- The star point of a three-phase motor winding: it joins the finishes of twelve coils, whose phases follow each other in turn. Each coil carries 10.5 A, or 27.5 A for 3 s.
- It stands in a tray groove 0.8 wide and 3 deep, at 78.4 mean radius. The groove's floor and the motor axis are the datum.
- Wires of 1.5 mm come from inside, every 30° from 12°, at 11.3 mm above the datum.
- Three supply leads, 3.9 mm over their insulation, cross above the groove near 90°, with their centres at 9.8 mm.
- The earthed housing has a bore of 160 mm.
- Welding is from the rear; epoxy then fills the space.
- Needed: 6,000 a year.

Three neighbouring coils belong to three phases, and their currents add up to nothing. The ring therefore carries no more than one coil's 10.5 A between forks, just 2.9 A/mm² in a 0.6 x 6 mm copper strip. The section is set by stiffness and handling more than by heat.

The part is blanked as a straight strip about 480 mm long, with twelve forks on one edge, then rolled. It stops at 352°, so it can spring into the groove; no current needs the last 8°, which lie at 270°, between two forks.

The 6 mm hoop passes under the supply leads with 1.8 mm to spare. Forks rise to 13.8 mm only at the coil ends, none of them under a lead. Each has a 1.6 mm slot between 1.5 mm prongs. Outside the hoop, 1.3 mm is left to the housing for epoxy.

CAD program (CadQuery, mm):

```python
"""Bus ring. The star point."""

import math
import cadquery as cq

sheet_t, sheets, stack_at = 0.5, 264, 39
stack = sheet_t * sheets
stack_end = stack_at + stack
teeth = 12
tooth_pitch = 360 / teeth
stator_turn = tooth_pitch / 2  # a slot lies on top, under the window for the leads
liner_over = 2.5
bus_count, bus_t, bus_h, bus_angle = 4, 0.6, 6, 352  # each is open, so that it springs to its groove; a phase ring is fed at its middle, and a half carries 21 A, but the star point has no lead and carries 10.5 A at most
tray_d = 159.8
tray_bore = 142.4
tray_groove = 0.8
tray_floor = 1.2
tray_skirt = liner_over
tray_wall = ((tray_d - tray_bore) / 2 - bus_count * tray_groove) / (bus_count + 1)
bus_radii = [tray_d / 2 - tray_wall - tray_groove / 2 - k * (tray_wall + tray_groove) for k in reversed(range(bus_count))]  # U, W, V, star point
tray_at = stack_end + tray_skirt
bus_at = tray_at + tray_floor
fork_top, fork_prong, fork_turn = 188.5, 1.5, 3  # a coil's two forks stand so many degrees to each side of its tooth
coil_joint_at, coil_slot = 186, 1.6

coil_ends = [stator_turn + k * tooth_pitch - fork_turn for k in range(teeth)]
bus_start = 270 + (360 - bus_angle) / 2


def turned(r, z0, z1, start, angle):
    """A strip of the ring's thickness, turned about Z from one angle through another."""
    return (
        cq.Workplane("XZ")
        .center(r, (z0 + z1) / 2)
        .rect(bus_t, z1 - z0)
        .revolve(angle, (-r, 0, 0), (-r, 1, 0))
        .rotate((0, 0, 0), (0, 0, 1), start)
    )


def bus_hoop():
    """Its origin is on the edge that stands in the tray."""
    r, high = bus_radii[3], fork_top - bus_at
    span = math.degrees((coil_slot + 2 * fork_prong) / r)
    slot = (
        cq.Workplane("YZ", origin=(r, 0, high))
        .slot2D(2 * (fork_top - coil_joint_at) + coil_slot, coil_slot, 90)
        .extrude(bus_t, both=True)
    )
    fork = turned(r, bus_h, high, -span / 2, span).cut(slot)

    hoop = turned(r, 0, bus_h, bus_start, bus_angle)
    for angle in coil_ends:
        hoop = hoop.union(fork.rotate((0, 0, 0), (0, 0, 1), angle))
    return hoop


result = bus_hoop()
```
